- Cools one end of a vacuum pump: draws room air in from the open end and pushes it inboard, over a crank, a cylinder and motor windings.
- Turns at about 1,400 rpm, counter-clockwise seen from outside.
- Datum: outer face of the crank's counterweight; distances run outboard.
- Shaft: 11.97 mm across with a flat 5 mm from the axis, running right through. A retaining clip sits at 18.0.
- The round housing is at least 46.3 mm in radius here.
- It must sit tight on the shaft without rattling, as the pump should be quiet.
- Room air up to 40 °C, warmer near the machinery.
- 20,000 a year.

A glass-filled nylon moulding keeps its grip on a warm shaft and costs little at this volume.

Seven blades reach a radius of 43.5, which leaves 2.8 mm to the housing. They are pitched at 24° with the leading edge outboard, so that this direction of turning drives air inward. Each spans 42°, 294° in all. Because they don't overlap, the tool opens straight along the axis with no slides.

The hub is a shell 2 to 2.5 mm thick with a separate boss inside, which avoids a thick lump that would sink and warp. The bore copies the shaft's flat, so torque needs no key. Only its middle 6 mm is the full 0.1 mm tight. Toward both ends it eases, until the grip is gone about 5 mm further out, which gives the core pins draft and keeps the press force low.

The hub is 17.7 mm long: it fills the space between counterweight and clip with 0.3 mm to spare.

The model, in build123d:

```python
"""Left fan, axial. The pump's other end has a fan of the opposite hand, so that both draw air inward."""

from build123d import *

LEAD_IN = 0.5  # chamfer at the mouths of close fits
END_D = 12
FLAT_Y = 5
CLIP_GROOVE_X = 111
FAN_PRESS = 0.1
SLIP = 0.03
WEIGHT_END = 93
FAN_R, FAN_HUB_R, FAN_BOSS_R, FAN_H, FAN_WALL, FAN_GRIP, BLADES, BLADE_SPAN, BLADE_PITCH, BLADE_T = 43.5, 17, 8.2, 16, 2, 6, 7, 42, 24, 1.6
BOTTOM = (Align.CENTER, Align.CENTER, Align.MIN)


def turned(points, axis=Axis.Z):
    """A solid of revolution: points are (r, z) about Z, or (x, r) about X; a third number rounds that corner."""
    with BuildPart() as body:
        with BuildSketch(Plane.XZ) as section:
            Polygon(*(point[:2] for point in points), align=None)
            for *corner, radius in (point for point in points if len(point) == 3):
                fillet(section.vertices().sort_by_distance(corner)[0], radius)
        revolve(axis=axis)
    return body.part


def sector(inner, outer, angles):
    """The part of a ring from the first of the angles to the last."""
    with BuildSketch() as fan:
        Polygon((0, 0), *(tuple(Vector(3 * outer, 0).rotate(Axis.Z, a))[:2] for a in angles), align=None)
        Circle(outer, mode=Mode.INTERSECT)
        Circle(inner, mode=Mode.SUBTRACT)
    return fan.sketch


def blade_sector(span=BLADE_SPAN, r=FAN_R):
    """The plan of one fan blade, along +x."""
    with BuildSketch() as blade:
        add(sector(FAN_HUB_R - 1, r, (-span / 2, span / 2)))
        fillet(blade.vertices().group_by(Axis.X)[-1], 3)
    return blade.sketch


FAN_L = CLIP_GROOVE_X - WEIGHT_END - 0.3
FAN_ROOM = [(0, 0), (FAN_HUB_R - FAN_WALL + 0.1, 0), (FAN_HUB_R - FAN_WALL + 0.1, FAN_L - FAN_H), (FAN_HUB_R - FAN_WALL - 0.3, FAN_L - FAN_WALL, 1), (0, FAN_L - FAN_WALL)]
hand = 1

with BuildPart() as fan:
    with BuildPart(mode=Mode.PRIVATE) as blade:
        extrude(blade_sector(), amount=FAN_L, dir=(0, 0, 1))
        with Locations(Location((0, 0, FAN_L - FAN_H / 2), (hand * BLADE_PITCH, 0, 0))):
            Box(3 * FAN_R, 3 * FAN_R, BLADE_T, mode=Mode.INTERSECT)
    with PolarLocations(0, BLADES):
        add(blade.part)
    add(turned([(0, FAN_L - FAN_H), (FAN_HUB_R + 0.2, FAN_L - FAN_H), (FAN_HUB_R + 0.4, FAN_L - FAN_H / 2), (FAN_HUB_R - 0.1, FAN_L), (0, FAN_L)]))
    add(turned(FAN_ROOM), mode=Mode.SUBTRACT)
    Cone(FAN_BOSS_R - 0.3, FAN_BOSS_R, FAN_L - 1, align=BOTTOM)
    with BuildSketch(Plane.XY.offset(FAN_L / 2)) as bore:
        Circle((END_D - SLIP - FAN_PRESS) / 2)
        with Locations((0, FLAT_Y - FAN_PRESS / 2)):
            Rectangle(END_D, END_D, align=(Align.CENTER, Align.MIN), mode=Mode.SUBTRACT)
    extrude(amount=FAN_GRIP / 2, both=True, mode=Mode.SUBTRACT)  # a press fit: straight in the middle, and easing to the shaft's size at both ends
    for way in (1, -1):
        extrude(Pos(0, 0, way * FAN_GRIP / 2) * bore.sketch, amount=FAN_L / 2, dir=(0, 0, way), taper=-0.55, mode=Mode.SUBTRACT)
    Cone(END_D / 2 + LEAD_IN / 2, FLAT_Y - LEAD_IN / 2, 3 * LEAD_IN, align=BOTTOM, mode=Mode.SUBTRACT)

result = fan.part
```
